A robot joint leads its wires through the middle of a hollow motor shaft that turns at 3,030 rpm. This part turns slowly with the joint's output, keeps the wires off the shaft and carries the hub of an angle sensor.

Heights are from the stop in the output flange.
- Aluminium flange: bore 20 H7 from 0 to 10 mm, and 18 mm below the stop. It is the only support, and may warm by 50 K.
- Spinning bores round the part: 22 mm from 19 to 37.5 mm, then 23.5 mm up to 112 mm. Keep 0.5 mm clear all round.
- Sensor hub, fitted from above: bore 22 mm from 115.9 to 118.9 mm, where it needs a stop, then thread M20 × 0.5 up to 122.9 mm.
- A rubber grommet needs 2.5 mm of 20 mm diameter above the hub.
- The wires need 18 mm clear.
- It goes in from the hub's end.
- 1,800 a year.

With 18 mm inside and 22 mm at the hub, the wall is about 2 mm, so I start from drawn steel tube and have little to turn off.

The lower end is ground to 20.04 mm (u6, 20.041 to 20.054 mm) and pressed 10 mm deep against the flange's stop. The H7 bore may measure 20.000 to 20.021 mm, so the press is 0.020 to 0.054 mm. Warming by 50 K opens the aluminium about 0.012 mm more than the steel, so 0.008 to 0.042 mm of grip remains. Both seats must be smooth, Rz 3 or finer: bedding in then takes about 0.005 mm, and the loosest pair keeps 0.003 mm. That still holds over 1 N m, and the tube bears only the hub and the wires. The 20.04 mm diameter runs on to 38.5 mm, past the narrow spinning bore, and leaves 0.98 mm there. Above it the tube grows to 21.96 mm, which leaves 0.77 mm in the wider bore.

At 118.9 mm a shoulder stops the hub and so sets the sensor's height. The M20 × 0.5 thread starts after a 1 mm groove, so the hub can seat fully. A second, shallow groove gives the grinding wheel its run-out. The tube ends at 125.4 mm, with room for the grommet. Blackening protects the steel without upsetting the fits.

CAD program (build123d, mm):

```python
"""Large cable tube. z runs up toward the sensor hub; the stop in the output flange lies at z = -80."""

import math
from types import SimpleNamespace
from build123d import *

JOINT_GAP = 0.5  # between a barrel and what it turns
PLAY = 0.02  # on the radius of a small pilot or a bonded seat
BREAK = 0.3  # small chamfer
POST_GAP = 0.2
CAP_DECK = 6.8
HOLDER_PILLAR = 30
BOARD_PILLAR = 15  # the board has pillars of its own, clear of the cap's
BOARD_T, PLATE_T, BEARING_W = 1.6, 6, 7
SEAL_W = 4
PILOT = 2
REAR_PILOT = 2.5
RUN_GAP = 0.5
REGISTER_STEP = 0.25  # the front plate falls freely through the gear's bore to a short seat of its own
CAM_WALL = 8.5
SHIM_T = 1
TUBE_RELIEF = 0.05
RELIEF_W = 1
STAR_T = 1.5
THRUST_T = 1
LINING_T = 1
NUT_WEB = 1.5
RING_T, RING_GAP, POLE_PAIRS = 2, 1.3, 32  # encoder rings, their distance from the board (0.4 over the chips) and their outer track
HUB_H = 7
HUB_PILOT = 3
TUBE_STOP = 1.5
TUBE_NOSE = 2.5
HOLDER_T = 1.5


def joint_sizes(pick):
    """Sizes of the whole joint, large or small, of which the tube uses only a few. z is the joint's axis."""
    s = SimpleNamespace(name=pick("Large", "Small"))
    s.barrel_r, s.mouth_r, s.cap_r, s.belly = pick(62.5, 41.5), pick(59, 39.5), pick(61.5, 41), 10
    s.mouth, s.seam = pick(-70, -59), pick(51, 43)
    s.branch, s.branch_r, s.blend = pick(77, 54), pick(57, 38.5), pick(4, 3)
    s.band_w, s.band_r, s.band_crown = pick(11, 9), pick(57.5, 38.5), 0.7
    s.cap_edge, s.disc_r, s.pillar_r = pick(6, 5), pick(48, 27.5), pick(53, 32)
    s.collar_r, s.spigot_r, s.dish_r = pick(55.5, 36.5), pick(50, 32), pick(43, 26)  # coupling
    s.screw, s.coupling_n, s.coupling_l = pick(4, 3), pick(20, 8), pick(12, 10)
    s.screw_z, s.key_d, s.key_l = s.band_w / 2, pick(5, 4), pick(12, 10)  # its screws and its pin
    s.lip_r, s.cap_bore = pick(59.4, 38.6), pick(56.5, 36)
    s.room_r, s.sleeve_r, s.boss_circle, s.floor_t = pick(58, 37.5), pick(47, 28.5), pick(48, 30.5), pick(10.5, 8)
    s.ribs, s.way_w, s.slot_w = pick((105, 135, 165, 195, 225, 255), (90, 135, 180, 225, 270)), pick(20, 12), pick(17, 9)
    # Strain wave gear, silk-hat unit of size 25 or 14 with its crossed roller bearing
    s.gear_r, s.ring_r, s.race_r, s.tooth_r, s.cam_r = pick(55, 35), pick(42.5, 25), pick(45, 27), pick(31.3, 18), pick(30.4, 17.3)
    s.ring_w, s.roller_w, s.hat_t = pick(12, 8), pick(19, 13.5), pick(3, 2)
    s.gear_circle, s.ring_circle, s.gear_n, s.gear_turn = pick(51, 32), pick(38.5, 22), pick(12, 8), pick(0, 22.5)
    s.gear_l, s.ring_l, s.web_t, s.front_t, s.front_land = pick(35, 25), pick(12, 10), pick(6, 4.5), pick(4, 3), pick(2.5, 2)
    s.cam_screw, s.cam_circle, s.cam_web, s.cam_bore = pick(3, 2.5), pick(14, 9.25), pick(10, 10.5), pick(11, 7)
    s.cam_hub, s.well_r, s.flange_boss, s.flange_nose = pick(20, 13), pick(23.5, 17), pick(27, 19), pick(12, 9)
    s.ring_cord, s.hat_cord, s.track_r, s.mouth_seat = pick(33, 18.5), pick(46, 28), pick(52.5, 32.5), pick(56.5, 36)  # radii of its seals
    s.gear_average, s.gear_peak = pick(140, 14), pick(204, 36)  # N m
    # Frameless motor 85 x 23 or 50 x 14, sealed bearings 61807 or 61805
    s.stator_r, s.gap_r, s.rotor_bore, s.stack, s.coil, s.coil_r = pick(42.5, 25), pick(31.5, 17.5), pick(25.5, 13), pick(23, 14), pick(5.5, 4), pick(40.3, 23.4)
    s.neck_r, s.journal_r, s.bearing_r, s.seal_r = pick(41, 24), pick(17.5, 12.5), pick(23.5, 18.5), pick(21, 16)
    s.motor_torque, s.motor_amps, s.amps, s.peak_amps = pick(2.4, 0.42), pick(21, 4.4), pick(19, 3), pick(28, 6)  # the motor's rating; the drive's limits, without end and for 2 s
    s.tube_r, s.nose_r, s.tube_seat, s.tube_bore, s.shaft_bore = pick(11, 7.5), pick(10, 7), pick(10, 6.75), pick(9, 6), pick(11.75, 8)
    s.tube_press = pick(0.02, 0.015)  # on the radius, u6 in H7: it still grips when the flange is warm
    s.tail_r, s.flat_r = pick(15, 10), pick(14, 9.3)
    s.pin_circle, s.star_arms, s.star_root, s.star_fillet = pick(30, 24), pick(3, 4), pick(9, 6.5), pick(7, 3)
    s.encoder_r, s.pole_w, s.track_gap = pick(22.25, 16.75), pick(2, 1.5), pick(4, 3.6)  # rings for the readers iC-MU200 and iC-MU150
    s.reader_r = POLE_PAIRS * s.pole_w / math.pi - s.track_gap / 2  # midway between the two tracks
    s.branch_socket, s.tube_socket, s.motor_socket = pick((43, 62), (28, 62)), pick((42, 148), (27, 145)), pick((46, -84), (30, -85))  # radius and angle on the board
    s.board_angles = pick((55, 160, 208), (97, 208, 303))  # its pillars; the large board's stand by the bus sockets, and the heat block holds its far side
    # Heights, from the output end up
    s.face = s.mouth - JOINT_GAP
    s.ring_z = s.face + pick(5, 4)
    s.roller_z = s.ring_z + s.ring_w
    s.hat_z = s.roller_z + s.roller_w
    s.front_z = s.hat_z + s.hat_t
    s.seat_z = s.front_z + s.front_t
    s.floor_z = s.seat_z + s.floor_t
    s.seal_z = s.front_z + pick(-3.5, 0)
    s.bearing_z = s.seal_z + SEAL_W + SHIM_T
    s.stack_z = s.bearing_z + BEARING_W + pick(2, 5)
    s.shoulder_z = s.stack_z + s.stack
    s.rear_z = s.shoulder_z + pick(10, 7.5)
    s.deck_z, s.journal_z = s.rear_z + PLATE_T, pick(s.rear_z - REAR_PILOT, s.shoulder_z)
    s.clutch_z, s.board_z = s.deck_z + 0.5, s.deck_z + BOARD_PILLAR
    s.star_z = s.clutch_z + THRUST_T + LINING_T
    s.wave_z = s.star_z + STAR_T + LINING_T + THRUST_T
    s.shaft_z, s.tail_z = s.roller_z + RUN_GAP, s.board_z - RING_GAP - RING_T - NUT_WEB
    s.encoder_z = s.board_z + BOARD_T + RING_GAP
    s.cam_z = s.shaft_z + PILOT
    s.web_z, s.well_z, s.neck_z = s.ring_z - s.web_t, s.ring_z - RUN_GAP - SEAL_W, s.cam_z + CAM_WALL + 1
    s.tube_z, s.tube_top = s.face - s.band_w + TUBE_STOP, s.encoder_z + HUB_H + TUBE_NOSE
    s.holder_z = s.deck_z + HOLDER_PILLAR
    s.cap_pillar = pick(15, 12)
    s.ledge_z = s.holder_z + HOLDER_T + s.cap_pillar + POST_GAP
    s.top = s.ledge_z + CAP_DECK
    s.key_slot = 1.5 * s.key_d + 0.5
    s.plate_r, s.way_r, s.front_r, s.cam_pilot = s.room_r - 1, (s.sleeve_r + s.room_r) / 2, s.gear_r - REGISTER_STEP, s.journal_r - 1
    return s


LARGE = joint_sizes(lambda large, small: large)


def contour(corners):
    """Points of a closed outline. A corner's third number is its chamfer, or its radius if negative; an arc's end carries its centre."""
    points = []
    for before, here, after in zip(corners[-1:] + corners[:-1], corners, corners[1:] + corners[:1]):
        p, size = Vector(*here[:2]), here[2] if len(here) > 2 else 0
        a, b = (Vector(*before[:2]) - p).normalized(), (Vector(*after[:2]) - p).normalized()
        if size > 0:
            points += [(p + a * size, None), (p + b * size, None)]
        elif size < 0:
            half = math.radians(a.get_angle(b)) / 2
            back = -size / math.tan(half)
            points += [(p + a * back, None), (p + b * back, p - (a + b).normalized() * size / math.sin(half))]
        else:
            points.append((p, None))
    return points


def section(corners, plane=Plane.XZ):
    points = contour(corners)
    with BuildSketch(plane) as sketch:
        with BuildLine():
            for (a, _), (b, centre) in zip(points[-1:] + points[:-1], points):
                if centre is None:
                    Line(a, b)
                else:
                    ThreePointArc(a, centre + ((a + b) / 2 - centre).normalized() * (a - centre).length, b)
        make_face()
    return sketch.sketch


def ring_section(inner, outer, low, high, edge=0):
    return [(inner, low, edge), (outer, low, edge), (outer, high, edge), (inner, high, edge)]


def cable_tube_section(s, stock=0):
    seat, r, shoulder = s.tube_seat + s.tube_press + stock, s.tube_r - PLAY + stock, s.encoder_z + HUB_PILOT
    return [(s.tube_bore, s.tube_z), (seat, s.tube_z, BREAK + stock), (seat, s.neck_z), (r, s.neck_z, BREAK), (r, shoulder, 0.15), (s.nose_r, shoulder),
            (s.nose_r, s.tube_top, BREAK), (s.tube_bore, s.tube_top)]


s = LARGE

shoulder = s.encoder_z + HUB_PILOT
with BuildPart() as piece:
    revolve(section(cable_tube_section(s)), Axis.Z)
    revolve(section(ring_section(s.nose_r - BREAK, s.tube_r, shoulder, shoulder + RELIEF_W)), Axis.Z, mode=Mode.SUBTRACT)
    revolve(section(ring_section(s.tube_seat - TUBE_RELIEF, s.tube_r, s.neck_z - RELIEF_W, s.neck_z)), Axis.Z, mode=Mode.SUBTRACT)

result = piece.part
```
